Operators of a welding machine need somewhere to lay hand tools and gauges. The top of its hollow column is free for an open tray.

- The tray is welded into a flat plate that lies 14 mm below the column's rim. The plate's opening will be cut to suit the tray.
- Inside, the column is 441 mm wide. Measured back from its front face, a cross bar begins at 312 mm. A lifting boss, 38 mm across, is centred at 33 mm on the mid-plane.
- Beside the boss, over a width of 35 mm, nothing may stand above the flat plate.
- A rib inside the column lies 60 mm below the rim.
- Contents: up to 10 kg of tools, dropped in by hand.
- Indoors, with grinding dust and spatter. Edges must be safe to touch.
- 60 a year.

A laser-cut blank folded up on four sides gives a tray without tooling. I use 2.66 mm S235, stiff enough for dropped tools and easily welded to the plate around it.

It fills the space between the cross bar and the boss: 256 mm front to back, ending 4 mm short of the boss, and 280 mm wide. At 40 mm deep with its edge level with the rim, it keeps tools from rolling out and stays 20 mm above the rib.

The front wall has a notch 46 mm wide and 14 mm deep, which brings it down to the plate's level beside the boss. Its lower corners have a 5 mm radius, which leaves 36 mm of it flat, enough for the 35 mm that must be clear. A notch 40 mm wide would be flat over only 30 mm: at the edges of the 35 mm, the wall would still stand 0.7 mm above the plate.

The folds have an inside radius equal to the sheet's thickness. Each wall stops 0.5 mm short of the corner, which leaves a seam to weld up. Grinding takes the sharpness off the cut edges before painting.

The part in build123d (millimetres):

```python
"""Top tray. x = 0 is the column's front face and y = 0 its mid-plane; z = 0 is the tray's underside, 40 below the column's rim."""

import math
from build123d import *

T3 = 2.66
SEAM = 0.5  # each side of a folded corner that is welded up
COLUMN_BACK = -350
BAR_W = 38
TRAY_X0, TRAY_X1, TRAY_HALF, TRAY_DEEP = COLUMN_BACK + BAR_W, -56, 140, 40
TRAY_NOTCH = (23, 14)  # half width, depth; 36 of its width is flat between the corner radii


def across(x):
    """Sketch axes y and z, facing +x."""
    return Plane.YZ.offset(x)


def outline(points, plane=Plane.XY):
    """A polygon; a third number rounds its corner."""
    with BuildSketch(plane) as sketch:
        Polygon(*[p[:2] for p in points], align=None)
        for p in points:
            if len(p) > 2:
                fillet(sketch.vertices().sort_by_distance(p[:2])[0], p[2])
    return sketch.sketch


def oblong(x0, x1, y0, y1, r=0, plane=Plane.XY):
    return outline([(x, y, r) if r else (x, y) for x, y in ((x0, y0), (x1, y0), (x1, y1), (x0, y1))], plane)


def trimmed(corners, at, way, by):
    """What is left of a panel beyond the distance by from at, along way."""
    out = []
    for a, b in zip(corners, corners[1:] + corners[:1]):
        p, q = (a - at).dot(way) - by, (b - at).dot(way) - by
        out += [a] * (p >= 0) + [a + (b - a) * (p / (p - q)) for _ in range(p * q < 0)]
    return out


def folded(panels, t, r, metal):
    """A sheet folded from flat panels, given by their corners on one of its faces. The metal lies toward metal from the first panel;
    each further panel hangs by its first edge on an earlier one. Other edges that meet are left a seam apart."""
    given = [[Vector(p) for p in corners] for corners in panels]
    cut, normals, folds = [list(c) for c in given], [Vector(metal).normalized()], {}

    def inward(k, a, b):
        way = normals[k].cross(b - a).normalized()
        return way if max((p - a).dot(way) for p in given[k]) > 0.01 else -way

    for k, (a, b, *rest) in enumerate(given[1:], 1):
        on = next(i for i in range(k) if all(abs((p - given[i][0]).dot(normals[i])) < 1e-4 for p in (a, b)))
        edge, before = (b - a).normalized(), -inward(on, a, b)
        after = (rest[0] - a - edge * (rest[0] - a).dot(edge)).normalized()
        pivot, angle = before.cross(after).normalized(), before.get_angle(after)
        normals.append(normals[on].rotate(Axis((0, 0, 0), pivot), angle))
        radius = r + t if after.dot(normals[on]) > 0 else -r
        setback = abs(radius) * math.tan(math.radians(angle / 2))
        cut[on], cut[k] = trimmed(cut[on], a, -before, setback), trimmed(cut[k], a, after, setback)
        folds[on, k] = (a - before * setback, a + after * setback, before, after, pivot, angle, radius)
    for i in range(len(given)):
        for k in range(i):
            shared = [p for p in given[i] if p in given[k]]
            for n in (i, k) * (len(shared) == 2 and (k, i) not in folds):
                cut[n] = trimmed(cut[n], shared[0], inward(n, *shared), SEAM)
    with BuildPart() as sheet:
        parts = [Solid.extrude(Face(Wire.make_polygon(c)), n * t) for c, n in zip(cut, normals)]
        for (on, k), (start, end, before, after, pivot, angle, radius) in folds.items():
            spans = [[(p - start).dot(pivot) for p in cut[n] if abs((p - at).dot(way)) < 1e-4] for n, at, way in ((on, start, before), (k, end, after))]
            a, b = start + pivot * max(map(min, spans)), start + pivot * min(map(max, spans))
            section = Face(Wire.make_polygon([a, b, b + normals[on] * t, a + normals[on] * t]))
            parts.append(Solid.revolve(section, angle, Axis(start + normals[on] * radius, pivot)))
        add(parts)
    return sheet.part


x0, x1, y = TRAY_X0 + T3, TRAY_X1 - T3, TRAY_HALF - T3
floor = [(x0, -y), (x1, -y), (x1, y), (x0, y)]
walls = [[(*a, T3), (*b, T3), (*b, TRAY_DEEP), (*a, TRAY_DEEP)] for a, b in zip(floor, floor[1:] + floor[:1])]
half, deep = TRAY_NOTCH
with BuildPart() as tray:
    add(folded([[(*p, T3) for p in floor], *walls], T3, T3, (0, 0, -1)))
    extrude(oblong(-half, half, TRAY_DEEP - deep, TRAY_DEEP + deep, 5, across(x1)), amount=T3, mode=Mode.SUBTRACT)

result = tray.part
```
